Design the bracket on which a chain's idler is set and clamped. Datum: the axis of the lower sprocket, x along the chain's centreline, y across it.

The idler's M10 screw must slide at x = 105 from y = -32 to +8, and clamp anywhere between. The chain runs 22 mm in front of the bracket's front face. Normally it is slack there, but a jam while the machine is turned backwards loads the idler with up to 1,130 N (at y = +8), mostly towards -y.

Behind the bracket, the end of a 40 mm square steel tube, centred at (150, -12), supports it. A guard stud with an M8 thread 11.5 mm long screws in from the front at (165, -45), through a 1.5 mm sheet that lies on the bracket. Stay beyond x = 60 and within y = ±75. Indoors, 20 a year.

A flat plate serves: it is welded to the tube's end and slotted beside it. The slot is 11 mm wide for the M10 screw and has 40 mm of travel. It leaves 19.5 mm of plate before the tube, which gives the clamping nut room to slide.

The stud sets the thickness. Through 1.5 mm of sheet it reaches 10 mm deep, so a 10 mm plate uses its whole length. That also suits the jam load: 1,130 N acting 27 mm in front of the plate's middle twists it with 30.5 N m, or 3 x 30,500/(85 x 10²) = 11 MPa.

The outline is 95 x 85 mm, from x = 85 to 180, with at least 11 mm of metal beyond the slot's ends. S235 is laser-cut, tapped M8 and painted.

The part in OpenSCAD (millimetres):

```openscad
// Tensioner plate.

$fn = 96;

CLEAR_10 = 11;  // clearance hole, ISO 273 medium
IDLER_AT = [105, -24.5];  // along and across the chain
IDLER_TRAVEL = [-32, 8];  // the slot takes up 29 of wear, more than two links
IDLER_SLOT = [for (off = IDLER_TRAVEL) [IDLER_AT[0], off]];
TENSIONER_PLATE = [95, 85, 10];
TENSIONER_CORNER = [85, -60];
CORNER_R = 6;
GUARD_POST_SPOT = [165, -45];  // along and across the chain
GUARD_POST_D = 8;

module rounded_rectangle(size, r) {
    offset(r = r) offset(delta = -r) square(size);
}

module slot(a, b, width) {
    hull()
        for (p = [a, b])
            translate(p) circle(d = width);
}

linear_extrude(height = TENSIONER_PLATE[2])
    difference() {
        translate(TENSIONER_CORNER)
            rounded_rectangle([TENSIONER_PLATE[0], TENSIONER_PLATE[1]], CORNER_R);
        slot(IDLER_SLOT[0], IDLER_SLOT[1], CLEAR_10);
        translate(GUARD_POST_SPOT) circle(d = GUARD_POST_D);
    }
```
